The touchscreen of a delivery robot has a plastic housing whose neck meets the flat front of an aluminium mast. It must be fixed and plugged in from inside the mast, with nothing visible outside. This part sits inside the neck, against its 3 mm end wall, and does both jobs.

Take the middle of the cable opening as the datum; it is 25 mm across in the neck's end wall and 26 mm in the mast. The mast is 7 mm thick along two upright lands, each 14 mm wide and centred 30 mm either side; holes may go anywhere on them. The neck leaves a space at least 84 mm wide and 76 high round the datum. The panel socket has an M16 x 1 thread 12 mm long, a 19 mm flange and a nut 3 mm thick.

Someone may lean on the screen's front edge with 200 N, 80 mm ahead of the mast. Screws bearing on the plastic alone would crack it in time. Two thousand a year.

Threads in metal, with the plastic wall clamped between plate and mast, solve the cracking: the plate spreads the load over the neck's end wall instead of four screw heads.

It measures 76 x 64 mm, with corners of 6 mm, and goes into the neck with room round it. Double-sided tape holds it to the end wall, its threads over the wall's holes, because the display closes the housing before the screws go in. Four M4 threads lie on the mast's lands, 60 mm apart across and 48 high. Leaning on the screen gives 200 x 80 = 16,000 N mm, which pulls the upper pair with 333 N, or 167 N a screw.

The thickness, 6.35 mm, gives each M4 about nine turns of thread in aluminium. It also suits the socket: plate and nut together take 9.35 mm of its 12 mm thread.

A 16.2 mm hole in the middle holds the socket, whose flange lies in the wall's opening. The plate is laser-cut from 5052-H32, tapped in a jig and tumbled. It stays bare, as nobody sees it.

CAD program (FreeCAD, mm):

```python
"""Screen plate. It lies in the shell's neck and carries the socket, so that the screen is screwed on and plugged in from inside the mast"""

import FreeCAD as App
import Part
from FreeCAD import Vector

SIDES = (1, -1)
PLATE = 6.35
PANEL_HOLE = 16.2
SCREEN_SCREWS = [(s * 30, z) for s in SIDES for z in (1180, 1228)]
SCREEN_PORT_Z = 1204
SCREEN_PLATE = (76, 64)


def oblong(w, h, r, t):
    box = Part.makeBox(w, h, t, Vector(-w / 2, -h / 2, 0))
    corners = [e for e in box.Edges if e.BoundBox.ZLength > t / 2]
    return box.makeFillet(r, corners)


def bore(x, y, d):
    return Part.makeCylinder(d / 2, PLATE + 2, Vector(x, y, -1))


holes = [bore(0, 0, PANEL_HOLE)]
# M4 threads, tapped through
holes += [bore(x, z - SCREEN_PORT_Z, 4) for x, z in SCREEN_SCREWS]

plate = oblong(*SCREEN_PLATE, 6, PLATE).cut(holes)

result = plate
Part.show(result)
```
